- Rear panel of a mobile robot's base, which holds the operating controls. 50 a year, indoors.
- Datum: the panel's middle as seen from behind, right positive; heights from the floor.
- Room: 584 mm between the side covers' edges, from the scanner slot at 230 mm to the lid at 300 mm.
- It screws to three tabs of the lid, each 46 mm wide and reaching down to 266 mm, with M5 threads at 0 and ±235, height 279.
- Controls with standard 22 mm barrels: stop button with 60 mm legend, isolator with 48 mm plate, brake release, key switch and charging socket. Their fixing rings are 29 mm wide, the isolator's housing 46 mm, and they reach 47 mm in.
- A wall stands 96 mm behind the panel's face.
- A palm may strike the stop button with 200 N.

Five controls have to share a strip 70 mm high with three screw tabs. I put them in one row at height 264 and space them so that rings and housings miss the tabs: stop at +192, isolator at +50, release at -45, key at -110 and charging socket at -175. The isolator's housing clears the middle tab by 4 mm.

The stop button sits 46 mm from a screw, so a palm's force goes into the lid over a short lever.

The panel is 2 mm 5052-H32, laser cut, bent and powder coated, with 22.3 mm holes for the barrels. At the slot it turns inward by 94 mm. This flange stiffens the row of holes, covers the controls' backs from below and ends 2 mm before the wall. The panel is 582 mm wide, which leaves a 1 mm seam at each side. Screw holes of 6.5 mm let it be lined up.

The model, in FreeCAD:

```python
"""Rear cover."""

import math
import FreeCAD as App
import Part
from FreeCAD import Vector

BUTTON_HOLE = 22.3  # IEC 60947-5-1
THIN, THICK = 2, 4  # sheet for the covers and hatch, and for the chassis
BEND_R = {THIN: 2}
EDGE_BREAK = 0.3  # on cut edges that a hand meets
BASE_Y = 350
BASE_TOP = 300
SLOT_HIGH = 230
SIDE_RETURN, END_RETURN, SEAM = 58, 94, 1
COVER_HOLE = 6.5  # for M5, with room for the welded chassis to stray
COVER_SCREW_Z = 279
END_COVER_SCREWS = [(x, COVER_SCREW_Z) for x in (-235, 0, 235)]
CONTROL_Z, STOP_Y = 264, -192
CHARGE_Y, KEY_Y, RELEASE_Y, ISOLATOR_Y = 175, 110, 45, -50  # controls on the rear cover


def outer_r(t):
    return BEND_R[t] + t


def holes(d, spots, depth=THICK):
    """Plugs to cut holes with, reaching depth to both sides of the plane."""
    return [Part.makeCylinder(d / 2, 2 * depth, Vector(x, y, -depth)) for x, y in spots]


END_HALF = BASE_Y - SIDE_RETURN - SEAM


def cover(half, slot_edge, free_edge, depth, screws):
    """A face with a flange along the scanner slot."""
    flat_edge = slot_edge + outer_r(THIN)
    bend_z = -outer_r(THIN)

    def point(y, z):
        return Vector(-half, y, z)

    def on_bend(r):
        return point(flat_edge - r * math.sqrt(0.5), bend_z + r * math.sqrt(0.5))

    outside = [point(free_edge, 0), point(flat_edge, 0), point(slot_edge, bend_z), point(slot_edge, -depth)]
    inside = [
        point(slot_edge + THIN, -depth),
        point(slot_edge + THIN, bend_z),
        point(flat_edge, -THIN),
        point(free_edge, -THIN),
    ]
    section = Part.Wire([
        Part.LineSegment(outside[0], outside[1]).toShape(),
        Part.Arc(outside[1], on_bend(outer_r(THIN)), outside[2]).toShape(),
        Part.LineSegment(outside[2], outside[3]).toShape(),
        Part.LineSegment(outside[3], inside[0]).toShape(),
        Part.LineSegment(inside[0], inside[1]).toShape(),
        Part.Arc(inside[1], on_bend(BEND_R[THIN]), inside[2]).toShape(),
        Part.LineSegment(inside[2], inside[3]).toShape(),
        Part.LineSegment(inside[3], outside[0]).toShape(),
    ])
    panel = Part.Face(section).extrude(Vector(2 * half, 0, 0))
    return panel.cut(holes(COVER_HOLE, screws))


REAR_CONTROLS = [-STOP_Y, -CHARGE_Y, -KEY_Y, -RELEASE_Y, -ISOLATOR_Y]


def end_cover(controls):
    panel = cover(END_HALF, SLOT_HIGH, BASE_TOP, END_RETURN, END_COVER_SCREWS)
    return panel.cut(holes(BUTTON_HOLE, [(x, CONTROL_Z) for x in controls]))


def on_outline(edge):
    """Whether an edge runs along the rim of the sheet, not across its thickness."""
    c = edge.CenterOfMass
    at_rim = (
        abs(abs(c.x) - END_HALF) < 0.01
        or abs(c.y - BASE_TOP) < 0.01
        or abs(c.z + END_RETURN) < 0.01
    )
    return at_rim and edge.Length > THIN + 0.1


as_cut = end_cover(REAR_CONTROLS)
outline = [edge for edge in as_cut.Edges if on_outline(edge)]

result = as_cut.makeChamfer(EDGE_BREAK, outline)
Part.show(result)
```
